A tilting cradle's bearing sits in a round housing that is open on the outside. The opening has to be closed, and the bearing greased through the closure.

Depths run inward from the housing's outer face:
- the bore is 95 mm for the first 5 mm, and 99 mm behind that;
- the cradle's journal, 70 across, ends at a depth of 15.5 mm and turns slowly through 90°;
- before the bearing goes in, the bore can be reached from the inner side;
- an M6 grease nipple sits on the axis, open to a hand gun;
- allow for 50 bar of grease behind the closure, which must not come out;
- spatter and dust stay outside.

Yearly need: 240.

At 50 bar the grease pushes on a 99 mm circle with 5 N/mm² x 7700 mm² = 38 kN. I don't trust a press fit with that, so the plug goes in from the inner side and bears on the step in the bore.

Its flange is 5 mm thick and 99.08 across, a light press in the 99 mm bore that seals it and stops it turning. The front part, 94.9 across, fills the narrow bore flush with the housing. The flange sees about 26 MPa in shear at its root. The back lies at a depth of 10 mm, which leaves 5.5 mm for grease in front of the journal.

A boss 55 across stands 14 proud and carries the M6 thread, drilled right through. I turn the plug from a sawn C45 slug with all diameters in one chucking, so that flange and front are true to each other. The outer edges have 2 mm chamfers.

The model, in CadQuery:

```python
"""Trunnion plug. z = 0 is its back, 10 mm in from the housing's outer face; z points outward."""

import cadquery as cq

PLUG_D, PLUG_T, BOSS_D, BOSS_H, PLUG_EDGE = 95, 10, 55, 14, 2
PLUG_SEAT, PLUG_FLANGE_T = 99, 5  # lies behind a lip of the housing, so that grease can't push the plug out
PRESS = 0.08
RUN = 0.1
LEAD = 1

plug = (
    cq.Workplane("XY")
    .circle((PLUG_SEAT + PRESS) / 2)
    .extrude(PLUG_FLANGE_T)
    .faces(">Z")
    .edges()
    .chamfer(LEAD / 2)
    .faces(">Z")
    .workplane()
    .circle((PLUG_D - RUN) / 2)
    .extrude(PLUG_T - PLUG_FLANGE_T)
    .faces(">Z")
    .edges()
    .chamfer(PLUG_EDGE)
    .faces(">Z")
    .workplane()
    .circle(BOSS_D / 2)
    .extrude(BOSS_H)
    .faces(">Z")
    .edges()
    .chamfer(PLUG_EDGE)
    .faces(">Z")
    .workplane()
    .hole(6)  # M6 for the grease nipple
)

result = plug
```
